Design the carrier for the electronics inside the lower cover of a flying camera's housing. Positions count from the housing's upright axis, heights from the carrier's underside.

- It hangs on four M4 posts at x = ±125, y = ±48 mm.
- On top: two boards of 92 x 62 mm at (±52, -68), one of 140 x 80 mm at (0, 76), each on M3 standoffs 4 mm in from its corners; and a case in the middle with M4 threads at (±50, ±16).
- A switch panel stands near the rim, 45 degrees from +x, on two M4 screws 136 mm out and 30 mm apart.
- The cover surrounds it at 155 mm radius, and leans outward 4.4 degrees as it rises. It is held by one M4 screw at +y and one at -y, 16 mm up, driven from outside with no hand inside.
- Every gram counts. Ten a year; damp air.

One piece of 2 mm 5052-H32 sheet does it all: laser-cut, bent twice on the brake and anodised. The alloy bends on an inner radius of one thickness without cracking.

The disc is 292 mm across, which leaves 9 mm to the cover. At +y and -y a tab 18 mm wide runs out past the rim and turns up, bent 85.6 degrees and not 90, so that it lies parallel to the leaning cover with 0.5 mm between them at the tab's middle, and 0.24 mm at its edges, since the tab is flat and the cover round. A clinch nut in each tab takes the cover's screw, since nobody can hold a nut inside.

The standoffs are clinched into 4.2 mm holes, so a board comes off from above with its screws alone. Under each board a window is cut 13 mm inside its edges. The three windows save about 58 g and leave a full border for the standoffs.

The model, in build123d:

```python
"""Board tray. Its underside is z = 0; the heights of frame, tray and cover below count from a level 383 mm under that."""

from math import atan2, cos, degrees, radians, sin, tan
from build123d import *

CLEAR = {3: 3.4, 4: 4.5, 5: 5.5, 6: 6.6, 16: 16.5}
CLINCH_D = 5.4
STANDOFF_D = 4.2
FRAME_TOP = 475
BOWL = ((164, 470), (156, 366), 28, 326)
COVER_WALL = 2
BOWL_SCREW_Z = 399
TRAY_R = 146
TRAY_THICK = 2
TRAY_POST = 90
TAB_WIDTH = 18
TAB_GAP = 0.5
TRAY_TOP = FRAME_TOP - TRAY_POST
TRAY_POSTS = (125, 48)
PANEL_BEARING = 45
PANEL_SCREWS = [(136, -15), (136, 15)]
MULTIPLEXER_SCREWS = (50, 16)
SERVO_BOARD = (92, 62)
POWER_BOARD = (140, 80)
BOARD_MARGIN = 4
SERVO_AT = (52, -68)
POWER_AT = (0, 76)
DOWN = (Align.CENTER, Align.CENTER, Align.MAX)
CENTRE = [(0, 0)]


def corners(x, y, about=(0, 0)):
    return [(about[0] + a * x, about[1] + b * y) for a, b in ((1, 1), (-1, 1), (-1, -1), (1, -1))]


def board_holes(size, about=(0, 0)):
    return corners(size[0] / 2 - BOARD_MARGIN, size[1] / 2 - BOARD_MARGIN, about)


def holes(face, points, d, depth):
    with Locations(face), Locations(*points):
        Cylinder(d / 2, depth, align=DOWN, mode=Mode.SUBTRACT)


def wall_lean(cover):
    """Degrees by which a cover's wall leans inward as it rises."""
    (rim_r, rim_z), (shoulder_r, shoulder_z) = cover[:2]
    return degrees(atan2((rim_r - shoulder_r) / (shoulder_z - rim_z), 1))


def wall_radius(cover, z, inset=0):
    lean = radians(wall_lean(cover))
    return cover[0][0] - (z - cover[0][1]) * tan(lean) - inset / cos(lean)


def wall_face(cover, z, side):
    """The plane that touches a cover's wall at height z, at the back (1) or the front (-1)."""
    lean = radians(wall_lean(cover))
    return Plane((0, side * wall_radius(cover, z), z), (1, 0, 0), (0, side * cos(lean), sin(lean)))


def cover_tab(cover, screw_z, sheet_z, thick):
    """A tab bent up against a cover's wall: where its bend starts, its angle, its straight length and its hole."""
    angle, outer = 90 + wall_lean(cover), 2 * thick
    face = wall_face(cover, screw_z, 1)
    hole = face.origin - face.z_dir * (COVER_WALL + TAB_GAP)
    along = (hole.Z - sheet_z - outer * (1 - cos(radians(angle)))) / sin(radians(angle))
    return hole.Y - along * cos(radians(angle)) - outer * sin(radians(angle)), angle, along + 9, (along, CLINCH_D)


TRAY_TAB = cover_tab(BOWL, BOWL_SCREW_Z, TRAY_TOP - TRAY_THICK, TRAY_THICK)


def bent_tabs(tab, thick, width):
    """Two flanges at +y and -y, bent up on an inner radius of one thickness."""
    start, angle, length, hole = tab
    for side in (1, -1):
        root = Plane((0, side * start, thick / 2), (1, 0, 0), (0, side, 0)) * Face.make_rect(width, thick)
        hinge = Axis((0, side * start, 2 * thick), (side, 0, 0))
        way = Vector(0, side * cos(radians(angle)), sin(radians(angle)))
        revolve(root, hinge, angle)
        extrude(root.rotate(hinge, angle), length, dir=way)
        if hole:
            face = Plane(root.rotate(hinge, angle).center() + way * hole[0], (1, 0, 0), way.cross(Vector(1, 0, 0)))
            holes(face.offset(thick), CENTRE, hole[1], 2 * thick)


def pierce(points, d):
    with Locations(*points):
        Circle(d / 2, mode=Mode.SUBTRACT)


TRAY_BOARDS = [(SERVO_BOARD, (-SERVO_AT[0], SERVO_AT[1])), (SERVO_BOARD, SERVO_AT), (POWER_BOARD, POWER_AT)]


def tray_outline():
    with BuildSketch() as outline:
        Circle(TRAY_R)
        Rectangle(TAB_WIDTH, 2 * TRAY_TAB[0])
        pierce(corners(*TRAY_POSTS) + corners(*MULTIPLEXER_SCREWS), CLEAR[4])
        with Locations(Rot(0, 0, PANEL_BEARING)):
            pierce(PANEL_SCREWS, CLEAR[4])
        for size, about in TRAY_BOARDS:
            with Locations(about):
                RectangleRounded(size[0] - 26, size[1] - 26, 8, mode=Mode.SUBTRACT)
            pierce(board_holes(size, about), STANDOFF_D)
    return outline.sketch


with BuildPart() as part:
    extrude(tray_outline(), TRAY_THICK)
    bent_tabs(TRAY_TAB, TRAY_THICK, TAB_WIDTH)

result = part.part
```
